The cover at the back of a joint motor carries the rotor's rear bearing and the brake. It closes a housing 99.9 mm in diameter with an 85.04 mm bore and three M3 threads on a 92.5 mm circle; from that rear face inward, the stator (53 mm bore) starts at 2.5 mm and the rotor at 6 mm, and the 25 x 37 x 7 bearing must end at 5.5 mm, pushed inward by a wave washer that gives 70 N at 2 mm height. Outside it takes a brake of 72 mm diameter with three M2.5 screws on a 66 mm circle and 3.5 N m of torque, and an M4 earth screw; the motor's 4 mm lead and a thin thermistor lead come out with their plugs already fitted. The whole must enter a 100 mm bore, and 200 are needed a year.

Bearing and brake both have to run true to the housing, so this is a turned 6061-T6 disc with a pilot for each. An 85 mm spigot, 1.5 mm long, centres it in the housing. A recess of 72.02 mm, 2 mm deep, centres the brake.

The bearing seat is 37.02 mm, which lets the outer ring slide. It is 9 mm deep: 7 for the bearing and 2 for the squeezed washer, which rests on a lip 1.5 mm thick. The seat's boss is 41 mm across and reaches inside the stator's 53 mm bore, so the bearing adds little length. It stops 0.5 mm short of the rotor.

Both leads have plugs that no small hole would pass. Their 5 mm holes are therefore open to the rim through 4 mm slots, and each lead is laid in from the side. They lie just outside the brake.

The outside is 99.6 mm, a little under the housing, so the cover never touches the link's bore.

CAD program (CadQuery, mm):

```python
"""Rear shield 32. The ways for the leads of motor and thermistor are open to the rim: each is laid in with its plug on.

The housing's rear face is z = -32, and z points into the housing."""

import math
import cadquery as cq

GEAR_FIT = 0.02  # play of the pilots that centre gear, bearings, brake and encoder
LEAD_IN = 0.5
SHIELD_EARTH = 180
CLEARANCE = {2.5: 2.9, 3: 3.4, 4: 4.5, 5: 5.5, 6: 6.6, 10: 11}

body_d = 100
body_l = 32
stator_d = 85
bearing_d, bearing_w = 37, 7  # 6805
shield_t = 5
shield_screw = 3
lead_hole = 5
brake_d = 72
earth_screw = 4

SPIGOT = 1.5
SHIELD_LIP = 1.5
BRAKE_PILOT = 2
WASHER_GAP = 2
WASHER_W = 2.4

back = -body_l - shield_t
shield_back = back - BRAKE_PILOT
rear_bearing_z = back + SHIELD_LIP + WASHER_GAP
shield_circle = (body_d + stator_d) / 2
brake_circle = brake_d - 6
lead_r = (brake_d + lead_hole) / 2 + 0.8

spigot, boss, face = stator_d / 2, bearing_d / 2 + 2, -body_l
shield_outside = [
    (body_d / 2 - 0.2, shield_back),
    (body_d / 2 - 0.2, face),
    (spigot, face),
    (spigot, face + SPIGOT - LEAD_IN),
    (spigot - LEAD_IN, face + SPIGOT),
    (boss, face + SPIGOT),
    (boss, rear_bearing_z + bearing_w),
]

# From the rear: the pilot of the brake.
pilot = (brake_d + GEAR_FIT) / 2
shield_recess = [(pilot + 0.3, shield_back), (pilot, shield_back + 0.3), (pilot, back)]

# The rear bearing slides in its seat, and a wave washer pushes it toward the front one.
seat, lip = (bearing_d + GEAR_FIT) / 2, bearing_d / 2 - WASHER_W
floor, mouth = back + SHIELD_LIP, rear_bearing_z + bearing_w
shield_inside = [(lip, back), (lip, floor), (seat, floor), (seat, mouth - 0.3), (seat + 0.3, mouth)]

through = SPIGOT - body_l - shield_back
shield_slot = math.floor(lead_hole - 0.5)
slot_l = body_d / 2
slot_r = lead_r + slot_l / 2
earth_r = (brake_d + body_d) / 4
earth_angle = math.radians(SHIELD_EARTH)

shield = (
    cq.Workplane("XZ")
    .polyline(shield_outside + shield_inside[::-1] + shield_recess[::-1])
    .close()
    .revolve(360, (0, 0, 0), (0, 1, 0))
)

shield = (
    shield.copyWorkplane(cq.Workplane("XY", origin=(0, 0, shield_back)))
    # screws of the shield
    .polarArray(shield_circle / 2, 0, 360, 3)
    .circle(CLEARANCE[shield_screw] / 2)
    .cutBlind(through)
    # screws of the brake
    .polarArray(brake_circle / 2, 90, 360, 3)
    .circle(2.5 / 2)
    .cutBlind(through)
    # earth screw
    .pushPoints([(earth_r * math.cos(earth_angle), earth_r * math.sin(earth_angle))])
    .circle(earth_screw / 2)
    .cutBlind(through)
    # ways for the leads, open to the rim
    .pushPoints([(0, -lead_r), (0, lead_r)])
    .circle(lead_hole / 2)
    .cutBlind(through)
    .pushPoints([(0, -slot_r), (0, slot_r)])
    .rect(shield_slot, slot_l)
    .cutBlind(through)
)

result = shield
```
